The load rollers of a pallet truck are 80 mm in diameter and 84 wide, with a polyurethane tyre moulded straight onto a hub. You design the hub.

Inside run two ball bearings, 47 mm outside and 14 wide, flush with the hub's ends. Their outer rings turn with the hub and must not creep. Between them sits a loose spacer with a 41 mm collar, which the hub should hold roughly central until the axle goes in.

The tyre needs at least 7 mm of thickness over the full width. Each roller carries 3.6 kN, and in tight turns the floor drags the tread sideways with 2.2 kN. The tyre must neither slip round nor walk off. Floors are dry, washed now and then. There are four per truck, 800 a year.

The tyre's bond decides the outside. A diameter of 64 leaves 8 mm of polyurethane. The sideways drag tilts the tyre with 2.2 kN × 40 mm = 88 N·m. Over 64 × 84² / 6 mm³ that is 1.2 MPa, and direct shear adds 0.13. Bond alone is not trusted with this. Two grooves, 6 wide and 2 deep, lock the tyre lengthways, and a knurl keys it against turning. The rim is then blasted, phosphated and primed.

The hub is turned from S355 tube. Each end has a bearing seat 14 deep at 46.98, a press fit that stops the rings from creeping. Between them the bore is 42, which gives each bearing a shoulder of 2.5 and leaves the spacer's collar 0.5 all round. The wall is 8.5 thick at the seats and 9 under the grooves. Chamfers of 0.5 lead the bearings in.

The model, in CadQuery:

```python
"""Roller hub. The knurl on its rim is not drawn."""

import cadquery as cq

ROLLER_W = 84
HUB_D, BEARING = 64, (20, 47, 14)  # ball bearing 6204
HUB_BORE = 42


def groove(radius, size):
    """The corners of a groove in a land of that radius, from below."""
    diameter, low, width = size
    return [(radius, low), (diameter / 2, low), (diameter / 2, low + width), (radius, low + width)]


SEAT_R = (BEARING[1] - 0.02) / 2  # N7
HUB_GROOVES = [corner for low in (20, ROLLER_W - 26) for corner in groove(HUB_D / 2, (HUB_D - 4, low, 6))]
HUB_PROFILE = [(SEAT_R + 0.5, 0), (HUB_D / 2, 0), *HUB_GROOVES, (HUB_D / 2, ROLLER_W), (SEAT_R + 0.5, ROLLER_W), (SEAT_R, ROLLER_W - 0.5), (SEAT_R, ROLLER_W - BEARING[2]),
               (HUB_BORE / 2, ROLLER_W - BEARING[2]), (HUB_BORE / 2, BEARING[2]), (SEAT_R, BEARING[2]), (SEAT_R, 0.5)]

result = cq.Workplane("XZ").polyline(HUB_PROFILE).close().revolve(360, (0, 0, 0), (0, 1, 0))
```
